Each end of a pool cleaner's shell has an opening through which the owner lifts out a filter. Design the door for it; 40,000 a year, in full sun and pool water.

Datum: the hinge axis at mid-width. The opening falls from there to a lower edge 102 mm ahead and 82 mm below, and widens from 240 to 315 mm. The door lies flush in a shell of about 180 mm radius, on a ledge 3 mm below the surface, and swings up by 170°. Hinge pins are 3 mm; the shell's lugs, 10 mm long and 7 mm across, begin 67 mm to either side.

The door carries a sliding catch, a 2.5 mm plate that moves 6 mm up a 44° slope. Square to that slope, the plate's inner face lies 2.3 mm outward of the axis. Its slots, 7.1 mm wide, need guides 55 mm down the slope from the axis at ±54 mm, and 99 mm down at ±26. A spring, 8 mm across and 25 mm long, lies on the plate's outer face at mid-width, its upper end 82 mm down the slope from the axis, and returns it. Wet fingers must reach the catch from the front, pull it and lift in one movement.

The door is a piece of the shell's own surface, 3 mm thick with a 0.6 mm gap round it, moulded in ASA because it lies in the sun. It is drawn square to its 44° slope, which lets scoop, posts and ribs leave the mould in one direction. Two pins form the hinge bores.

For the fingers I raise a scoop from the surface, about 85 mm wide at its mouth and open toward the front. A hand that goes in finds the catch, pulls it up the slope and keeps lifting, so one grip does both.

Inside stand four posts for the catch. Each steps down to 6.8 mm where it passes through the plate's slot, and is cored for a 3.5 mm screw that keeps the plate on. A small blade takes the fixed end of the spring, and two ribs back the catch near its bolt.

The hinge knuckles are 10 mm long and sit just inside the shell's lugs, with 0.3 mm between them.

The part in FreeCAD (millimetres):

```python
"""Lid, drawn square to its slope: x runs up the slope, z outward, and the hinge axis lies at x = 92.8, z = 163.2.

Skin, hatch and hood are drawn upright, with the hinge axis at x = HINGE_X, z = HINGE_Z; the inverse of LID turns them to the slope.
"""

import math
import FreeCAD as App
import Part
from FreeCAD import Vector

BOTH = (-1, 1)
WALL, THIN, DRAFT = 3, 2.5, 0.6
CORNER, ROOT = 1.2, 0.8  # radii inside, between two walls and at the foot of a rib or boss
PILOT = {2.9: 2.3, 3.5: 2.8, 4.2: 3.3}
LIP_Z = 91
FOOT_W = 213
SHELL_ROWS = [(-6, 197, 190, 209, 12), (0, 184, 177, 207, 12), (5, 180, 171, 205, 12), (24, 179, 168, 197, 12), (38, 178, 169, 188, 12),
              (52, 184, 176, 175, 12), (64, 188, 183, 163, 13), (76, 187, 182, 152, 15), (90, 185, 180, 147, 16)]
SEAM_X, SEAM_W, SEAM_SPLAY, SEAM_SUM, SEAM_R = -47, 120, 0.37, 42, 36  # the lid's lower edge lies in the plane x + z = SEAM_SUM
SEAM_GAP = 0.3
HINGE_X = -46.6
HINGE_Z = 272.9
HINGE_W = 62
KNUCKLE_R = 3.5
KNUCKLE_L = 10
HINGE_D = 3
LUG_W = HINGE_W + KNUCKLE_L + 0.3
LID_TILT = 44
LID = App.Placement(Vector(0, 0, LIP_Z), App.Rotation(Vector(0, 1, 0), -LID_TILT))
HOOD_Z, MOUTH_X, MOUTH_LEAN = 225, -115, 10
SILL_X = 18  # the lid's wall runs so far into the scoop
HOOD_ROWS = [(-122, -42, 42, 27, 3.6, 3.6), (-110, -43, 43, 35, 3.6, 3.6), (-98, -44, 44, 41, 3.4, 3.4), (-80, -49, 49, 46, 3.2, 3.2), (-54, -58, 58, 44, 3.8, 3.8)]
LATCH_Z = 165.5
LATCH_TIP = -36.8
LATCH_SPRING_X = -14
LATCH_PINS = [(x, s * y) for x, y in ((-6, 26), (38, 54)) for s in BOTH]
SPRING_FITTED = 25


def pin(d, z0, z1, at=(0, 0)):
    """A boss or core pin, d across at z0, which narrows toward z1."""
    tip = d / 2 - abs(z1 - z0) * math.tan(math.radians(DRAFT))
    (low, r_low), (high, r_high) = sorted([(z0, d / 2), (z1, tip)])
    return Part.makeCone(r_low, r_high, high - low, Vector(*at, low))


def pilot(screw, z0, z1, at):
    """The cored hole for a thread-forming screw, from its mouth at z0."""
    return pin(PILOT[screw] + abs(z1 - z0) * math.tan(math.radians(DRAFT)), z0, z1, at)


def pad(size, z0, z1, at=(0, 0), draft=DRAFT):
    """A pad, rib or pocket of that size at z0, which narrows toward z1."""
    wires = []
    for z, less in ((z0, 0), (z1, abs(z1 - z0) * math.tan(math.radians(draft)))):
        x, y = size[0] / 2 - less, size[1] / 2 - less
        corners = [(-x, -y), (x, -y), (x, y), (-x, y), (-x, -y)]
        wires.append(Part.makePolygon([Vector(at[0] + u, at[1] + v, z) for u, v in corners]))
    return Part.makeLoft(wires, True, True)


def running(steps):
    """The running total of the steps, from 0."""
    marks = [0]
    for step in steps:
        marks.append(marks[-1] + step)
    return marks


def even(rows, count, span):
    """Rows at even steps, on curves that pass through the given rows and never overshoot them."""
    steps = [math.dist(a[:span], b[:span]) for a, b in zip(rows, rows[1:])]
    rates = [[(v - u) / h for u, v in zip(a, b)] for a, b, h in zip(rows, rows[1:], steps)]
    slopes = [rates[0], *([2 * p * q / (p + q) if p * q > 0 else 0 for p, q in zip(a, b)] for a, b in zip(rates, rates[1:])), rates[-1]]
    marks, out = running(steps), []
    for i in range(count):
        s = i * marks[-1] / (count - 1)
        k = min(sum(mark <= s for mark in marks), len(steps)) - 1
        t, h = (s - marks[k]) / steps[k], steps[k]
        out.append([(1 + 2 * t) * (1 - t) ** 2 * a + t * (1 - t) ** 2 * h * p + t * t * (3 - 2 * t) * b + t * t * (t - 1) * h * q
                    for a, b, p, q in zip(rows[k], rows[k + 1], slopes[k], slopes[k + 1])])
    return out


def bezier(points):
    curve = Part.BezierCurve()
    curve.setPoles(points)
    return curve.toShape()


def spline(points, start, end):
    """The cubic spline through the points at parameters 0, 1, 2 and so on, with these derivatives at its ends."""
    last = len(points) - 1
    ways, shares = [start], [0]
    for i in range(1, last):
        share = 1 / (4 - shares[-1])
        ways.append(((points[i + 1] - points[i - 1]) * 3 - ways[-1]) * share)
        shares.append(share)
    ways.append(end)
    for i in range(last - 1, 0, -1):
        ways[i] = ways[i] - ways[i + 1] * shares[i]
    after = [p + w * (1 / 3) for p, w in zip(points, ways)]
    before = [p - w * (1 / 3) for p, w in zip(points, ways)]
    poles = [points[0], after[0], *(after[i] * 2 - before[i + 1] for i in range(1, last)), before[-1], points[-1]]
    curve = Part.BSplineCurve()
    curve.buildFromPolesMultsKnots(poles, [4] + [1] * (last - 1) + [4], [float(i) for i in range(last + 1)], False, 3)
    return curve.toShape()


def skin(depth=0):
    """The shell's outer body, or the body that lies so deep inside it."""
    wires = []
    for angle, crown, shoulder, width, blend in even(SHELL_ROWS + [(180 - a, *r) for a, *r in SHELL_ROWS[-2::-1]], 19, 1):
        ray = Vector(-math.cos(math.radians(angle)), 0, math.sin(math.radians(angle)))
        root, belly = Vector(35, FOOT_W, 0), Vector((35 + shoulder) / 2, FOOT_W - (FOOT_W - width) / 11, 0)
        edge, peak = Vector(shoulder, width, 0), Vector(2 * crown - shoulder, 0, 0)
        a, b, c = [Vector(q.y - p.y, p.x - q.x, 0).normalize() for p, q in ((root, belly), (belly, edge), (edge, peak))]
        root, peak = root + a * depth - Vector(depth, 0, 0), peak + Vector(depth / c.x, 0, 0)
        belly, edge = belly + (a + b) * (depth / (1 + a.dot(b))), edge + (b + c) * (depth / (1 + b.dot(c)))
        low, high = [edge + (p - edge).normalize() * (blend - 0.6 * depth) for p in (belly, peak)]
        side = [(root, belly, low), (low, low + (edge - low) * 0.6, high + (edge - high) * 0.6, high)]
        spans = [[(p, 1) for p in span] for span in side] + [[(high, 1), (peak, 1), (high, -1)]]
        spans += [[(p, -1) for p in span[::-1]] for span in side[::-1]] + [[(root, -1), (root, 1)]]
        wires.append(Part.Wire([bezier([Vector(0, s * p.y, LIP_Z) + ray * p.x for p, s in span]) for span in spans]))
    return Part.makeLoft(wires, True, False, False, 8)


def pillow(rows, wall=0, skirt=3, count=19):
    """A sculpted body that stands on z = 0 and reaches skirt below it; with wall, the room inside it."""
    if wall:
        inner = []
        for k, (x, y0, y1, high, *full) in enumerate(rows):
            a, b = rows[max(k - 1, 0)], rows[min(k + 1, len(rows) - 1)]
            t0, t1, top = [wall * min(math.hypot(1, (b[i] - a[i]) / (b[0] - a[0])), 1.8) for i in (1, 2, 3)]
            if y1 - y0 > t0 + t1 + 3 and high > top:
                inner.append((min(max(x, rows[0][0] + wall), rows[-1][0] - wall), y0 + t0, y1 - t1, high - top, *full))
        rows, skirt = inner, skirt + 1
    wires, lean = [], 0.04
    for x, y0, y1, high, n0, n1 in even(rows, count, 4):
        fine = []
        for k in range(401):
            t, n = k * math.pi / 400, n1 if k < 200 else n0
            z = (high + skirt) * (abs(math.sin(t)) ** (2 / n) if 0 < k < 400 else 0) - skirt
            fine.append(Vector(x, (y0 + y1) / 2 + ((y1 - y0) / 2 - lean * z) * math.copysign(abs(math.cos(t)) ** (2 / n), math.cos(t)), z))
        run = running([(b - a).Length for a, b in zip(fine, fine[1:])])
        points = [fine[0]]
        for k in range(1, 14):
            s = run[-1] * k / 14
            i = sum(mark <= s for mark in run) - 1
            points.append(fine[i] + (fine[i + 1] - fine[i]) * ((s - run[i]) / (run[i + 1] - run[i])))
        points.append(fine[-1])
        start, end = [Vector(0, -lean, way).normalize() * (run[-1] / 14) for way in (1, -1)]
        wires.append(Part.Wire([spline(points, start, end), Part.LineSegment(points[-1], points[0]).toShape()]))
    return Part.makeLoft(wires, True, False, False, 8)


def hatch(more):
    """The front lid's outline, so much larger; its lower edge slopes the way that the lid swings out."""
    wires = []
    for z in (168, 292):
        flare = more + (z - 250) * 0.02
        back, front = SEAM_X + flare, SEAM_SUM - z - more * math.sqrt(2)
        corners = [Vector(x, s * (SEAM_W + flare + SEAM_SPLAY * (SEAM_X - x)), z) for x, s in ((back, -1), (back, 1), (front, 1), (front, -1))]
        radii = (10 + more, 10 + more, SEAM_R + more, SEAM_R + more)
        arcs = []
        for i, (corner, radius) in enumerate(zip(corners, radii)):
            u = (corners[i - 1] - corner).normalize()
            v = (corners[(i + 1) % 4] - corner).normalize()
            half = u.getAngle(v) / 2
            reach = radius / math.tan(half)
            middle = corner + (u + v).normalize() * (radius / math.sin(half) - radius)
            arcs.append((corner + u * reach, middle, corner + v * reach))
        edges = []
        for a, b in zip(arcs, arcs[1:] + arcs[:1]):
            edges += [Part.Arc(*a).toShape(), Part.LineSegment(a[2], b[0]).toShape()]
        wires.append(Part.Wire(edges))
    return Part.makeLoft(wires, True, True)


def mouth(ahead=0):
    place = App.Placement(Vector(MOUTH_X - ahead, 0, HOOD_Z + 10), App.Rotation(Vector(0, 1, 0), MOUTH_LEAN))
    return Part.makeBox(40, 120, 100, Vector(-40, -60, -40)).transformed(place.toMatrix())


def hood(wall=0):
    """The raised finger scoop on the lid, or the room in it."""
    return pillow(HOOD_ROWS, wall, count=9).translated(Vector(0, 0, HOOD_Z)).cut(mouth(0.3 * wall))


def hinge_bores():
    start = HINGE_W - KNUCKLE_L / 2 - 0.2
    return [Part.makeCylinder((HINGE_D + 0.2) / 2, 260 - start, Vector(HINGE_X, s * start, HINGE_Z), Vector(0, s, 0)) for s in BOTH]


def make_lid():
    own = LID.inverse().toMatrix()

    knuckle = Part.makeCylinder(KNUCKLE_R, KNUCKLE_L, Vector(HINGE_X, -KNUCKLE_L / 2, HINGE_Z), Vector(0, 1, 0))
    corners = [(-1.9, 2.8), (-13, -5.2), (-1.9, -2.8), (-1.9, 2.8)]
    web = Part.Face(Part.makePolygon([Vector(HINGE_X + x, -KNUCKLE_L / 2, HINGE_Z + z) for x, z in corners]))
    knuckle = knuckle.fuse(web.extrude(Vector(0, KNUCKLE_L, 0))).removeSplitter()

    lid = skin().common(hatch(-SEAM_GAP)).transformed(own)
    lid = lid.fuse(hood().transformed(own)).removeSplitter()
    # the long edge where the scoop rises from the skin
    foot = [e for e in lid.Edges if e.BoundBox.YMin > -70 and e.BoundBox.YMax < 70 and e.BoundBox.XMax > 60]
    lid = lid.makeFillet(CORNER, [max(foot, key=lambda e: e.Length)])
    lid = lid.cut(skin(WALL).transformed(own))
    sill = Part.makeBox(SILL_X + 20, 120, 50, Vector(-20, -60, 150))
    lid = lid.cut(hood(THIN).transformed(own).cut(sill))
    lid = lid.fuse([knuckle.translated(Vector(0, s * HINGE_W, 0)).transformed(own) for s in BOTH])
    lid = lid.cut([pad((2 * KNUCKLE_R + 0.8, KNUCKLE_L + 0.4), HINGE_Z + 0.5, HINGE_Z - 8, (HINGE_X, s * LUG_W), -2).transformed(own) for s in BOTH])

    # the latch's guide posts, two ribs behind its bolt, and the blade that takes over its spring
    runs, seat = LATCH_Z + THIN + 0.2, LATCH_SPRING_X + SPRING_FITTED
    slant = App.Placement(Vector(seat, 0, runs + 2.2), App.Rotation(Vector(0, 1, 0), -25))
    blade = pad((5.5, 2.4), 184, runs, (seat + 2.63, 0)).cut(Part.makeBox(3, 6, 5, Vector(-3, -3, -4)).transformed(slant.toMatrix()))
    ribs = [blade, *[pin(9, 184, runs, at) for at in LATCH_PINS], *[pad((11, 1.9), 184, runs, (LATCH_TIP + 12, s * 12)) for s in BOTH]]
    room = skin(1.5).transformed(own)
    lid = lid.fuse([rib.common(room) for rib in ribs])
    feet = [e for e in lid.Edges if e.BoundBox.ZMin > runs + 1
            and any(math.dist((e.CenterOfMass.x, e.CenterOfMass.y), at) < 5 for at in LATCH_PINS)]
    lid = lid.makeFillet(ROOT, feet)
    lid = lid.fuse([Part.makeCylinder(3.4, runs + 1 - LATCH_Z, Vector(*at, LATCH_Z - 0.2)) for at in LATCH_PINS])
    room = skin(WALL + 0.3).transformed(own)
    lid = lid.cut([pilot(3.5, LATCH_Z - 1, 184, at).common(room) for at in LATCH_PINS])
    return lid.cut([bore.transformed(own) for bore in hinge_bores()])


result = make_lid()
Part.show(result)
```
